Inside a robot's wrist a short shaft runs in two 6902 ball bearings (15 × 28 × 7). Something has to hold their inner rings apart.

Measure from the inner face of the first bearing. The second bearing's facing side lies 48 mm away, because the housing's land between the two outer rings is 48 mm long. Both outer rings are pressed in against that land. Our piece must match it within 0.02 mm, or the bearings are forced against each other by more than their play takes up.

The shaft is 14.98 mm in diameter; the inner rings' shoulders measure 19.2 mm. The housing's bore round the piece is 24 mm. An M5 screw in the shaft's end clamps the whole stack with up to 6 kN. The shaft turns at up to 2,800 rpm, in grease. One per robot, 300 a year.

The length is what matters: 48 mm, within 0.02 of the housing's land once it is clamped, with both ends square. That calls for a plain tube turned from bar, in steel C45. At 6 kN it shortens by 59 MPa × 48 / 210,000 = 0.0135 mm; aluminium would shorten by three times that, more than the bearings' play can take. So the loose sleeve may measure up to 0.02 mm longer than the land, but no more than 0.006 mm shorter.

The outside is 18.9 mm. That keeps it inside the 19.2 mm shoulder, so it presses on the inner ring alone and can't rub on a seal or the outer ring. The 15.1 mm bore slides over the shaft with 0.12 mm to spare and leaves the centring to the bearings.

The edges are broken by 0.4 mm, which leaves an end face from 15.9 to 18.1 mm, or 59 mm². At 6 kN it bears about 100 MPa, which C45 carries without yielding. Blacking adds only about a micrometre, so it doesn't disturb the length.

The part in CadQuery (millimetres):

```python
"""Nose sleeve."""

import cadquery as cq

GENERATOR = (13, 24)
B6902_WIDTH = 7
MITRE_BACK = 28
J6_OUTPUT = 119
BREAK = 0.4
INNER_BEARING = MITRE_BACK + 2
SPACER_L = 3
J6_GENERATOR = [J6_OUTPUT - z for z in GENERATOR[::-1]]
NOSE_BEARING = J6_GENERATOR[0] - SPACER_L - B6902_WIDTH
NOSE_SLEEVE_L = NOSE_BEARING - INNER_BEARING - B6902_WIDTH

result = (
    cq.Workplane("XY")
    .circle(18.9 / 2)
    .circle(15.1 / 2)
    .extrude(NOSE_SLEEVE_L)
    .edges("%CIRCLE")
    .chamfer(BREAK)
)
```
